This part carries both shoulder pivots and both shoulder drives of an animatronic figure. Datum: midway between the shoulder axes; x forward, y left, mm.

- Below: two 42.4 mm spine tubes at y ±41.2, ending at x = 40. The part is joined to their tops.
- Above: three upright 5 mm webs, welded on top, carry a second plate with the upper shoulder bearings. Two stand over the spine tubes at y ±41.2, from x = −22 to 50; one stands across at x = 50 to 55, 300 mm wide.
- Shoulders: upright axes at (0, ±190). Under each, a flanged bearing with M14 bolts at x ±49.5; a 35 mm spacer passes through.
- Drives: upright axes at (−211, ±124.5). A crank with a 35 mm bearing drops in from above. From below comes a 68 mm round housing, held by three M6 screws on a 50.8 mm circle, one of them pointing to −y.
- Safety stops, 20 × 8 mm, are welded on top at (−101, ±135) and (−18, ±76).
- Each arm pushes its bearing sideways with 1.4 kN and down with 250 N.
- Under the skin, damp. 12 a year.

Everything sits at one level, so one flat plate can hold both shoulders and both drives, and their spacing is then cut rather than welded. The 1.4 kN from each arm acts in the plate's own plane: shared by two M14 bolts in 5 mm of steel it presses with 10 MPa. S355, 5 mm thick, is enough.

The outline is a T. Across the shoulders it is 448 mm wide and 132 mm long, which leaves 9 mm outside the bolt holes. Behind, it narrows to 332 mm and runs back to x = −260, so both 68 mm housings bear on it fully.

Holes follow the neighbours: 38 mm for the spacers, 15 mm for M14, 37 mm for the crank bearings and 6.6 mm for the motor screws. There are also two 50 mm windows at (−135, ±85), clear of the stops' feet. Corners have a 15 mm radius. The plate is laser-cut, then welded and painted.

The model, in CadQuery:

```python
"""Head deck."""

import math
import cadquery as cq

LEFT, RIGHT = SIDES = (1, -1)
PLATE = 5
CLEARANCE = {3: 3.4, 4: 4.5, 5: 5.5, 6: 6.6, 8: 9, 10: 11, 12: 13, 14: 15}
SHOULDER = (1030, 190, 558)
UNIT_PITCH = 99
LINKAGE = {"crank": 35, "lever": 166, "rod": 135, "lever_at": 120, "hand": 1, "motor_at": -90, "short": 15}  # the arm swings further forward than back, clear of the first leg
MOTOR_PCD = 50.8
CRANK_WINDOW = 37
CORNER_RADIUS = 15


def polar(length, angle):
    return cq.Vector(length * math.cos(math.radians(angle)), length * math.sin(math.radians(angle)))


def shoulder_linkage(side):
    if side == RIGHT:
        return LINKAGE
    return {**LINKAGE, "lever_at": -LINKAGE["lever_at"], "hand": -LINKAGE["hand"]}


def crank_centre(link):
    """Crank centre about the pivot."""
    middle = link["lever_at"]
    return (polar(math.sqrt(link["lever"] ** 2 - link["crank"] ** 2), middle)
            + polar(link["rod"] + link["short"], middle + 90 * link["hand"]))


def both_sides(corners):
    return [*((x, -y) for x, y in corners), *corners[::-1]]


corners = both_sides([(-260, 166), (-66, 166), (-66, 224), (66, 224)])
unit_centres = [(0, side * SHOULDER[1]) for side in SIDES]
unit_bolts = [(s * UNIT_PITCH / 2, side * SHOULDER[1]) for s in SIDES for side in SIDES]

cranks, motor_bolts = [], []
for side in SIDES:
    link = shoulder_linkage(side)
    centre = crank_centre(link) + cq.Vector(0, side * SHOULDER[1])
    cranks.append(centre)
    motor_bolts += [centre + polar(MOTOR_PCD / 2, link["motor_at"] + a) for a in (0, 120, 240)]

result = (
    cq.Workplane("XY")
    .polyline(corners).close()
    .extrude(PLATE)
    .edges("|Z").fillet(CORNER_RADIUS)
    .faces(">Z").workplane(origin=(0, 0, PLATE))
    .tag("top")
    .pushPoints(unit_centres).hole(38)
    .workplaneFromTagged("top")
    .pushPoints(unit_bolts).hole(CLEARANCE[14])
    .workplaneFromTagged("top")
    .pushPoints([(-135, s * 85) for s in SIDES]).hole(50)
    .workplaneFromTagged("top")
    .pushPoints(cranks).hole(CRANK_WINDOW)
    .workplaneFromTagged("top")
    .pushPoints(motor_bolts).hole(CLEARANCE[6])
)
```
